- Eight guide blocks carry one bridge. This piece sits on top of each and takes up the height errors between them.
- Datum: middle of the block's top.
- Below: the block's steel top, 73 x 60 mm, with four M8 threads at (±20, ±20), 11 mm deep. The plastic end caps beyond it lie 2 mm lower.
- Above: an 18 mm plate with 9 mm holes in the same places. M8x30 screws pass down through it.
- Gap to fill: nominally 3 mm, measured at fitting.
- Load: up to 2.1 kN, steady, besides the screws' clamping.
- Dusty hall, no water.
- Yearly need: 96.

The gap is only known once the bridge stands on its blocks, so the piece is a flat plate that can be cut in several thicknesses. Laser-cut S235 sheet does this cheaply; the nominal sheet is 3.04 mm. It is blackened, not painted, since paint would add an uneven layer between two clamped faces.

At 81 x 68 mm it covers the block's whole steel top and overhangs it by 4 mm on each side. The overhang doesn't touch the end caps, which lie lower. Pressure is slight: 2,100 N over about 4,100 mm² is 0.5 MPa.

Four 9 mm holes clear the M8 screws. With the nominal sheet the screws enter the block by 9 mm. A shim thinner than 1 mm would let them touch the bottom of their threads.

CAD program (FreeCAD, mm):

```python
"""X shim."""

import FreeCAD as App
import Part
from FreeCAD import Vector


def mirrored(*points):
    """The points and their mirror images about both axes."""
    return sorted({(i * x, j * y) for x, y in points for i in (-1, 1) for j in (-1, 1)})


T3 = 3.04
CLEAR = {3: 3.2, 4: 4.5, 5: 5.5, 6: 6.6, 8: 9, 10: 11, 12: 13.5, 16: 17.5, 20: 22}  # ISO 273
BLOCK_L, BLOCK_W = 97, 60  # ISO 12090 size 30, low block
BLOCK_HOLES = mirrored((20, 20))
X_SHIM = T3


def holes(shape, d, points, depth):
    return shape.cut([Part.makeCylinder(d / 2, depth + 2, Vector(x, y, -1)) for x, y in points])


def block_shim(block_l, block_w, block_holes, thickness):
    length, width = block_l - 16, block_w + 8
    plate = Part.makeBox(length, width, thickness, Vector(-length / 2, -width / 2, 0))
    corners = [e for e in plate.Edges if e.BoundBox.ZLength > thickness / 2]
    plate = plate.makeFillet(3, corners)
    return holes(plate, CLEAR[8], block_holes, thickness)


def make_x_shim():
    return block_shim(BLOCK_L, BLOCK_W, BLOCK_HOLES, X_SHIM)


result = make_x_shim()
Part.show(result)
```
